- Job: the outer skin under the port quarter of a small submarine; it fairs the stern and carries two bonded pod fairings along y = 820.
- Datum: the centre of the bow dome; x forward, y to port, z up, in mm.
- Neighbours: flank panel at x = −3000, stern cap at x = −4450, keel panel at y = 346, upper tail panel at z = 10. A strap 4 thick is bonded to the inner face at the front edge and reaches forward inside the flank panel, which holds it up.
- Support: ribs at x = −3650 and −4400, through rubber spacers 20 high. M6 screws run through the spacers into threads in the ribs' edges.
- A thruster pylon 25.4 thick passes down through it at y = 820, from x = −3385 to −3635. A 25 mm cable passes at x = −3350.
- Half width at the belt: 1,393 at the front, about 550 at the back.
- Loads: wash, and sun on deck followed by cold sea. Water stands on both sides.
- Three a year.

With water on both sides the panel carries no depth pressure, so it can be a light shell. Three a year won't pay for a pair of dies. I form it from ASA, which stands sunlight, over a single tool, 6 mm thick. It draws off downward, so the belt's side leans 2.6 degrees.

A ridge along y = 820 swells toward the pods, so that their fairings grow out of the body.

Over 1.45 m the sheet grows about 4 mm for 30 K. Six countersunk M6 screws hold it through the rubber. The two rows of screws are 750 mm apart, where the sheet grows about 2 mm, but the screws run on into the ribs and would have only 0.3 mm of play in round holes. So the two holes at the aft rib are countersunk slots, 6.6 mm wide and 12 mm long, lying fore and aft, which let the sheet slide 2.7 mm each way. From the front row the sheet then grows about 2 mm toward each end, which would shut a 1 mm seam, so the front and back edges are trimmed for 4 mm seams. The long edges keep 1 mm. The front pod fairing would still reach over the wider seam, so I ask its designer to cut its front end back 3 mm.

The pylon's opening is a chain of eight 50 mm holes at 40 mm pitch, which a drill can make. It is 330 mm long and 30 mm wide at its necks, which leaves 2.3 mm each side of the plate. The front hole passes the cable. The price of a closed slot is that the pylon must come off before the panel does.

The model, in CadQuery:

```python
"""Lower tail port."""

import math
import cadquery as cq

X, Z = cq.Vector(1, 0, 0), cq.Vector(0, 0, 1)
SKIN = 6
SEAM = 1
END_SEAM = 4  # at the front and back edges, for the sheet's growth
WAIST_X = -3000
STERN_X = -4450
SPLIT_Z = 10
STATIONS, STRIPS = range(-135, -4560, -70), 40
BEAM_X, HALF_BEAM, BELT_RADIUS, BELT_ARC_END = -1800, 1545, 4800, -3450
BELT = [(-135, 1035), (-260, 1095), (-540, 1235), (-820, 1365), (-1300, 1500), (-3000, 1393), (-3450, 1252), (-3750, 1120), (-3950, 965), (-4150, 745), (-4300, 610), (-4600, 490)]
SECTIONS = [(-135, -1045, 370, 740, -840, 965, -540, -115), (-260, -1045, 375, 745, -845, 980, -540, -115), (-820, -1065, 600, 880, -1000, 880, -480, -100),
            (-1300, -1050, 700, 930, -1080, 900, -480, -55), (-2000, -1010, 720, 950, -1060, 850, -440, -25), (-3000, -945, 700, 760, -1060, 480, -300, -60),
            (-3700, -895, 620, 560, -1000, 350, -250, -150), (-4150, -850, 490, 450, -930, 390, -330, -200), (-4600, -805, 370, 360, -850, 370, -400, -210)]
BELT_LEDGE, BELT_CHAMFER, BELT_DRAFT = 70, 50, 2.6
RIDGES = [(-135, 0), (-1400, 0), (-1900, 12), (-2500, 40), (-3000, 95), (-3500, 205), (-3680, 215), (-3850, 90), (-4020, 0), (-4600, 0)]
RIDGE_WIDTH = 135
POD_Y = 820
PYLON_X = (-3390, -3630)
RIBS = (-3650, -4400)
WEB_Y = 346
MOUNT_H = 20
MOUNT_THREAD = (6, 16.5)
MOUNT_SQUEEZE = 0.5
MOUNT_SLOT = 12  # the length of a hole in which the sheet slides
MOUNTS = [(14, 24, 30, 37), (22, 36)]
CLEAR, SINK = 6.6, 13.6
FAR = 6000


def between(rows, x):
    """The values at x on smooth curves through the rows that never overshoot them."""
    rows = sorted(rows)
    k = max(0, min(len(rows) - 2, sum(row[0] <= x for row in rows) - 1))

    def slope(i, c):
        p, q = [(rows[j + 1][c] - rows[j][c]) / (rows[j + 1][0] - rows[j][0]) for j in (max(i - 1, 0), min(i, len(rows) - 2))]
        return 2 * p * q / (p + q) if p * q > 0 else 0

    a, b = rows[k], rows[k + 1]
    h = b[0] - a[0]
    t = (x - a[0]) / h
    return [(1 + 2 * t) * (1 - t) ** 2 * a[c] + t * (1 - t) ** 2 * h * slope(k, c) + t * t * (3 - 2 * t) * b[c] + t * t * (t - 1) * h * slope(k + 1, c) for c in range(1, len(a))]


def bezier(points, t):
    while len(points) > 1:
        points = [(a[0] + (b[0] - a[0]) * t, a[1] + (b[1] - a[1]) * t) for a, b in zip(points, points[1:])]
    return points[0]


def steps(first, last, count):
    return [first + (last - first) * k / count for k in range(count + 1)]


def belt_width(x):
    if x >= BELT_ARC_END:
        return HALF_BEAM - BELT_RADIUS + math.sqrt(BELT_RADIUS ** 2 - (x - BEAM_X) ** 2)
    return between(BELT, x)[0]


def quarter(x):
    """The skin's section (y, z) from the centre line to just past the split in the belt."""
    width, (crown, y1, y2, z2, y3, z3, edge), (ridge,) = belt_width(x), between(SECTIONS, x), between(RIDGES, x)
    flank = [bezier([(0, crown), (y1, crown), (y2, z2), (y3, z3), (width - BELT_LEDGE, edge - BELT_CHAMFER)], t) for t in steps(0, 1, STRIPS)]
    flank = [(y, z - ridge * math.exp(-((y - POD_Y) / RIDGE_WIDTH) ** 2)) for y, z in flank]
    lean = math.tan(math.radians(BELT_DRAFT))
    face = width - abs(edge - SPLIT_Z) * lean
    belt = [bezier([flank[-1], (face - 27 * lean, edge - 27), (face + 10 * lean, edge + 10)], 1 - t ** 1.15) for t in steps(1, 0, 9)[1:]]
    return flank + belt + [(width + 30 * lean, SPLIT_Z + 30)]


def offset_rows(rows, depth, outward):
    """Rows of points on a surface, moved in by depth. The first and the last row stay in their planes."""
    def strip_normal(i, j):
        return (rows[i + 1][j + 1] - rows[i][j]).cross(rows[i + 1][j] - rows[i][j + 1]).normalized()

    normals = {(i, j): strip_normal(i, j) for i in range(len(rows) - 1) for j in range(len(rows[0]) - 1)}
    sign = math.copysign(1, sum(n.dot(outward) for n in normals.values()))

    def moved(i, j):
        near = [normals[a, b] for a in (i - 1, i) for b in (j - 1, j) if (a, b) in normals]
        mean = sum(near, cq.Vector()) * (1 / len(near))
        if i in (0, len(rows) - 1):
            mean = cq.Vector(0, mean.y, mean.z)
        return rows[i][j] - mean * (sign * depth / mean.Length ** 2)

    return [[moved(i, j) for j in range(len(row))] for i, row in enumerate(rows)]


def skin_rows():
    """Points on the skin that cover the panel with a margin."""
    stations = [x for x in STATIONS if STERN_X + END_SEAM - SEAM - 105 < x < WAIST_X - END_SEAM + SEAM + 105]
    sections = [quarter(x) for x in stations]
    first = next(j for j in range(len(sections[0])) if any(section[j][0] > WEB_Y - 15 for section in sections))
    return [[cq.Vector(x, y, z) for y, z in section[max(first - 1, 0):]] for x, section in zip(stations, sections)]


def on_skin(x, strip):
    """A point on the port skin and the outward normal there; strip counts from the centre line."""
    aft = next(s for s in STATIONS if s <= x)
    fore, j = aft - STATIONS.step, int(strip)
    a, b, c, d = [cq.Vector(s, *quarter(s)[k]) for s in (aft, fore) for k in (j, j + 1)]
    t, u = (x - aft) / (fore - aft), strip - j
    inner, outer = a + (c - a) * t, b + (d - b) * t
    return inner + (outer - inner) * u, (c - a + (d - b - c + a) * u).cross(outer - inner).normalized() * -1


def mount_head(x, strip):
    """Head and axis of a skin mount that stands on the rib at x."""
    rise = SKIN + MOUNT_H - MOUNT_SQUEEZE
    point, normal = on_skin(x, strip + 0.5)
    for _ in range(3):
        point, normal = on_skin(x + normal.x * (rise + sum(MOUNT_THREAD) / 2), strip + 0.5)
    return point, normal


def countersunk(slot=0):
    """The cutter for a countersunk hole that goes up from the origin; slot: its length along y."""
    r, depth = CLEAR / 2, SKIN + 3
    wall = [(SINK / 2 + 1, -1), (r, SINK / 2 - r), (r, depth)]
    profile = cq.Workplane("XZ").polyline([(0, -1), *wall, (0, depth)]).close()
    if not slot:
        return profile.revolve(360, (0, 0), (0, 1)).val()
    # half a bore at each end, and the bore's section drawn out between them
    reach = (slot - CLEAR) / 2
    end = profile.revolve(180, (0, 0), (0, 1)).translate((0, reach, 0))
    return (
        cq.Workplane("XZ")
        .polyline(wall + [(-u, v) for u, v in reversed(wall)])
        .close()
        .extrude(reach, both=True)
        .union(end)
        .union(end.rotate((0, 0, 0), (0, 0, 1), 180))
        .val()
    )


def mount_holes():
    """A countersunk hole over each mount. Those over the aft rib are slots."""
    holes = []
    for rib, strips in zip(RIBS, MOUNTS):
        cutter = countersunk(MOUNT_SLOT if rib == RIBS[1] else 0)
        for strip in strips:
            head, axis = mount_head(rib, strip)
            along = axis * -1
            holes.append(cutter.moved(cq.Location(cq.Plane(head, along.cross(X), along))))
    return holes


def pylon_slot():
    """A chain of holes under the pod, for the pylon and the motor's cable."""
    return [cq.Solid.makeCylinder(25, 1200, cq.Vector(x, POD_Y, -1200), Z) for x in [PYLON_X[0] + 40, *steps(*PYLON_X, 6)]]


def make_lower_tail_port():
    """Held at the front rib; it slides on the aft one as it grows."""
    rows = skin_rows()
    inner = offset_rows(rows, SKIN, Z * -1)
    shell = cq.Solid.makeLoft([cq.Wire.makePolygon(a + b[::-1], close=True) for a, b in zip(rows, inner)], True)

    # trimmed square
    back, front = STERN_X + END_SEAM - SEAM / 2, WAIST_X - END_SEAM + SEAM / 2
    trim = (
        cq.Workplane("XY", origin=(back, WEB_Y + SEAM / 2, SPLIT_Z - SEAM / 2 - FAR))
        .box(front - back, FAR, FAR, centered=False)
    )
    sheet = cq.Workplane(obj=shell).intersect(trim, clean=False)
    return cq.Workplane(obj=sheet.val().cut(*mount_holes(), *pylon_slot()).clean())


result = make_lower_tail_port()
```
